A chip with a hot face 26 mm square gives off a few watts, and this part leads them to a neighbouring aluminium heat spreader whose top face lies 8.3 mm higher than the chip. The spreader has two M3 threads 18 mm apart; the chip's centre is 33.5 mm to one side of the line through them and level with their midpoint. The spreader's edge is 7 mm from that line on the chip's side, and soldered heat pipes begin 9.5 mm away on the other. Thermal gel joins part and chip and works in gaps from 0.2 to 1.5 mm; a disk hangs 19 mm above the chip, and 2,000 computers a year need one each.

Only a short strip with a step is needed, so it is laser-cut and bent from sheet. Soft 1050-H14 aluminium conducts better than the stronger sheet alloys and bends easily. At 30 x 2 mm, the 37 mm from chip centre to screws costs 0.037 / (225 x 0.00006) = 2.7 K per watt.

The step is 7.5 mm. That leaves 0.8 mm over the chip, near the middle of the gel's range, so height errors either way are taken up and the chip carries no load.

Two 45° bends with the same 2 mm inside radius make the step. The first begins about 9 mm from the screw line, just past the spreader's edge. The lower leg is flat over the whole hot face. The upper leg ends 7 mm behind the 3.4 mm screw holes, 2.5 mm short of the pipes.

The part in OpenSCAD (millimetres):

```openscad
// Southbridge sink.

$fn = 96;

height = 63.4;
floor = 8.6;
m3_clear = 3.4;
pcb_t = 1.6;
post_l = 8;
board_h = floor + post_l;
board_top = board_h + pcb_t;
south_at = [28, 78];
chip_h = 2.5;
cpu_at = [-26, 138];
cpu_top = 22.5;
chip_top = board_top + chip_h;
block_t = 1.5;
plate_t = 5;
pillar_l = 20;
spreader_h = cpu_top + block_t;
spreader_top = spreader_h + plate_t;
lid_plate_top = spreader_top + pillar_l + plate_t;
cpu_pitch = 41;
sink_screws = [for (y = [-9, 9]) [cpu_pitch / 2, south_at[1] - cpu_at[1] + y]];
gel_t = height - floor - lid_plate_top;
sink_t = 2;
sink_w = 30;
sink_r = 2;
sink_slope = 45;
sink_start = -7;
sink_run = 10;
sink_end = 48;
sink_drop = spreader_top - chip_top - gel_t;
corner_r = 2;
eps = 0.01;

low = sink_run + sink_drop / tan(sink_slope);
shift = sink_t * tan(sink_slope / 2);
outer = sink_r + sink_t;

// Centres of the two bends, each shared by its inner and outer arc
bend_l = sink_r * tan(sink_slope / 2);
upper_bend = [sink_run - bend_l, -sink_r];
lower_bend = [low + shift + bend_l, sink_t - sink_drop + sink_r];

function arc(centre, r, from, to, steps = 12) =
    [for (i = [0 : steps])
        let (a = from + (to - from) * i / steps)
        centre + r * [cos(a), sin(a)]];

// Side view, running past both ends for the outline to trim
module profile() {
    polygon(concat(
        [[sink_start - eps, 0]],
        arc(upper_bend, sink_r, 90, 90 - sink_slope),
        arc(lower_bend, outer, 270 - sink_slope, 270),
        [[sink_end + eps, -sink_drop], [sink_end + eps, sink_t - sink_drop]],
        arc(lower_bend, sink_r, 270, 270 - sink_slope),
        arc(upper_bend, outer, 90 - sink_slope, 90),
        [[sink_start - eps, sink_t]]
    ));
}

// Top view with rounded corners
module outline() {
    translate([sink_start, -sink_w / 2])
        offset(r = corner_r) offset(delta = -corner_r)
            square([sink_end - sink_start, sink_w]);
}

module part() {
    difference() {
        intersection() {
            rotate([90, 0, 0])
                linear_extrude(sink_w + 2 * eps, center = true)
                    profile();
            translate([0, 0, -sink_drop - eps])
                linear_extrude(sink_drop + sink_t + 2 * eps)
                    outline();
        }
        for (screw = sink_screws)
            translate([0, cpu_at[1] + screw[1] - south_at[1], -eps])
                cylinder(d = m3_clear, h = sink_t + 2 * eps);
    }
}

part();
```
